Your part closes one end of a spray enclosure that is open toward the facade. The enclosure slides into a steel frame from that side and is screwed to the frame's face.

Measure depth from that face, and width from the enclosure's middle. The back sheet starts at 400 deep. Top and bottom sheets have 822.2 mm between them and end at 1,030 wide, flush with your part's outside; all three are welded to it. Spray reaches out to 1,005. The frame's post covers 1,058 to 1,098 in width and has three M5 threads on its centre line, 1,078: one at mid-height and one 290 mm above and below.

Welding may pull the enclosure out of place by up to 3 mm. Expect water-based paint, rinsing water and about 150 N of weight. We make 40 a year.

One folded sheet can be both the end of the enclosure and its fixing flange. I cut it from 1.9 mm 5052-H32, which folds and welds well and doesn't rust under wet paint. Its main face is 822.2 mm long, to fit between top and bottom sheets, and runs back to 400 mm, where the back sheet closes it.

At the open side a lip turns outward onto the post. It reaches 64 mm beyond the main face, across the 28 mm gap, and ends 4 mm short of the post's outer edge. Nothing then stands in the spray. The fold also stiffens the long free edge.

Three holes in the lip are 12 mm wide for M5 screws. That gives 3.5 mm of play all round, more than the welds draw. The screws need a strip or large washers over the holes to spread their clamping force.

The part in CadQuery (millimetres):

```python
"""Shroud cheek.

x is the depth from the frame's face, and y runs along the height from its middle.
z points outward from the inside of the main face, which lies 1,028.1 from the enclosure's middle.
"""

import cadquery as cq

ALU = 1.9
LENGTH = 2196
HEIGHT = 916
TUBE = 40
END = LENGTH / 2
POST_Y = END - TUBE / 2
BACK_X = 400
SHROUD_Y = 1030
SHROUD_Z = TUBE + 5
SHROUD_H = HEIGHT - 2 * SHROUD_Z
CHEEK_SCREWS_Z = (-290, 0, 290)
LIP_HOLE = 12

half = SHROUD_H / 2 - ALU
lip = END - 4 - SHROUD_Y
screws = CHEEK_SCREWS_Z
screw_line = POST_Y - SHROUD_Y

# The folded sheet: main face, bend and lip
side = (
    cq.Workplane("XZ")
    .moveTo(BACK_X, 0)
    .lineTo(ALU, 0)
    .tangentArcPoint((-ALU, 2 * ALU), relative=False)
    .lineTo(-ALU, lip + ALU)
    .lineTo(0, lip + ALU)
    .lineTo(0, 2 * ALU)
    .tangentArcPoint((ALU, ALU), relative=False)
    .lineTo(BACK_X, ALU)
    .close()
    .extrude(half, both=True)
)

# Screw holes through the lip
holes = (
    cq.Workplane("YZ", origin=(-ALU, 0, screw_line + ALU))
    .pushPoints([(y, 0) for y in screws])
    .circle(LIP_HOLE / 2)
    .extrude(ALU)
)

result = side.cut(holes)
```
